On the robot's front deck we need a stand for a depth camera that also houses a loudspeaker. 300 a year, outdoors.

Coordinates: x from the robot's middle, y forward negative, z from the ground. The deck's top is at z = 340, with M4 threads at x = ±59, y = -172, and a 35 cable duct at (0, -167). Work lamps leave x = ±75 free. The housing's front wall stands behind, at y = -146 by the deck and -137 at z = 415. The deck ends at y = -212.

The camera weighs 210 g and its base, 66 x 28, must rest at z = 415, centred on y = -166. Its body, 165 wide and 35 deep, begins 7 above that. It has M4 threads underneath at x = ±25, and its cable leaves downward from its middle. The loudspeaker is sealed, weighs 45 g and is 40 square and 22 deep, with M3 threads 33 apart in a square. It should face sideways, centred at y = -172, z = 380. Cables must not show. Shocks reach 3 g.

Camera and speaker weigh about a quarter of a kilogram, so at 3 g the stand sees under 8 N. Stiffness of the sheet is ample at 2 mm; the shape comes from access and cables. It is 5052, laser-cut, folded and powder-coated.

The section is a top hat, 96 wide at z = 415, with feet out to x = ±67, inside the lamps' ±75. An apron folds down from the top and closes the front. The back stays open, 1 mm before the housing's wall at the deck and 10 mm at the top. Cables rise from the duct inside the hat, and the camera's passes through a 20 mm hole in the top.

The speaker is screwed to the inside of one leg through four 3.4 mm holes. Three upright slots of 46 x 3 let the sound out. They are cut through both legs, but the speaker is sealed and lies against one of them, so nearly all its sound leaves on that side. The camera is screwed on from below, before the hat is set on the deck and before the speaker goes in: the speaker reaches to 24 from the middle, and would stand under the camera's screw at 25. The foot screws then lie under the camera's body, which is 80 above the feet, so they are turned with an angled hex key.

The model, in OpenSCAD:

```openscad
// Front shelf.

$fn = 96;

SIDES = [1, -1];
THIN = 2;
CLEAR_3 = 3.4;  // clearance holes
CLEAR_4 = 4.5;
GROMMET_HOLE = 20;
DECK_Z = 340;
SHELF_W = 96;
SHELF_Y = [-202, -147];
SHELF_Z = 415;
DEPTH_CAMERA_Y = -166;

SHELF_SCREWS = [for (s = SIDES) [s * 59, -172, DECK_Z + THIN]];
DEPTH_SCREWS = [for (s = SIDES) [s * 25, DEPTH_CAMERA_Y, SHELF_Z]];
SPEAKER = [-SHELF_W / 2, -172, 380];
SPEAKER_HOLES = [for (a = SIDES, b = SIDES) [a * 33 / 2, b * 33 / 2, 0]];

front = SHELF_Y[0];
rear = SHELF_Y[1];
foot = DECK_Z + THIN;
eps = 0.1;

module drill(places, d, depth = 8, above = 5) {
    for (place = places)
        translate(place - [0, 0, depth])
            cylinder(d = d, h = depth + above);
}

function both_halves(points) = concat(
    [for (i = [len(points) - 1 : -1 : 0]) [-points[i].x, points[i].y]],
    points
);

function reversed(points) = [for (i = [len(points) - 1 : -1 : 0]) points[i]];

function left(way) = [-way.y, way.x];

// One face of a sheet with square bends, at a distance to the left of the line.
// The bends have an inner radius of t and an outer radius of 2 * t.
function sheet_face(points, t, distance) =
    let (
        last = len(points) - 1,
        ways = [for (i = [0 : last - 1])
            (points[i + 1] - points[i]) / norm(points[i + 1] - points[i])]
    )
    [
        points[0] + distance * left(ways[0]),
        for (k = [1 : last - 1])
            let (
                a = ways[k - 1],
                b = ways[k],
                turns_left = cross(a, b) > 0,
                centre = points[k] + (b - a) * (turns_left ? 2 * t : t),
                r = turns_left ? 2 * t - distance : t + distance
            )
            for (angle = [0 : 3.75 : 90])
                centre + r * (a * sin(angle) - b * cos(angle)),
        points[last] + distance * left(ways[last - 1])
    ];

// The section of a folded sheet that lies to the left of a line through points.
module folded(points, t) {
    polygon(concat(sheet_face(points, t, 0), reversed(sheet_face(points, t, t))));
}

module panel(u, v, radius) {
    offset(r = radius) offset(delta = -radius)
        translate([u[0], v[0]])
            square([u[1] - u[0], v[1] - v[0]]);
}

// A square edge flange along the front of the top.
module flange(width, height, t) {
    translate([-width / 2, 0, 0])
        rotate([90, 0, 90])
            linear_extrude(width)
                folded([
                    [front + 4 * t, SHELF_Z],
                    [front, SHELF_Z],
                    [front, SHELF_Z - height]
                ], t);
}

module slot(length, width) {
    hull()
        for (s = SIDES)
            translate([s * (length - width) / 2, 0])
                circle(d = width);
}

section = reversed(both_halves([
    [SHELF_W / 2, SHELF_Z],
    [SHELF_W / 2, foot],
    [SHELF_W / 2 + 19, foot]
]));

difference() {
    union() {
        translate([0, rear, 0])
            rotate([90, 0, 0])
                linear_extrude(rear - front - 2 * THIN - 0.5)
                    folded(section, THIN);
        flange(SHELF_W - 6 * THIN, 20, THIN);
        translate([0, front + THIN, 0])
            rotate([90, 0, 0])
                linear_extrude(THIN)
                    panel([-SHELF_W / 2, SHELF_W / 2], [DECK_Z + 0.5, SHELF_Z - 3 * THIN], 2);
    }

    drill(concat(SHELF_SCREWS, DEPTH_SCREWS), CLEAR_4);
    drill([[0, DEPTH_CAMERA_Y, SHELF_Z]], GROMMET_HOLE);

    translate(SPEAKER) rotate([0, -90, 0]) {
        drill(SPEAKER_HOLES, CLEAR_3);
        for (across = [-8, 0, 8])  // sound slots in both sides
            translate([0, across, -SHELF_W - eps])
                linear_extrude(SHELF_W + 2 * eps)
                    slot(46, 3);
    }
}
```
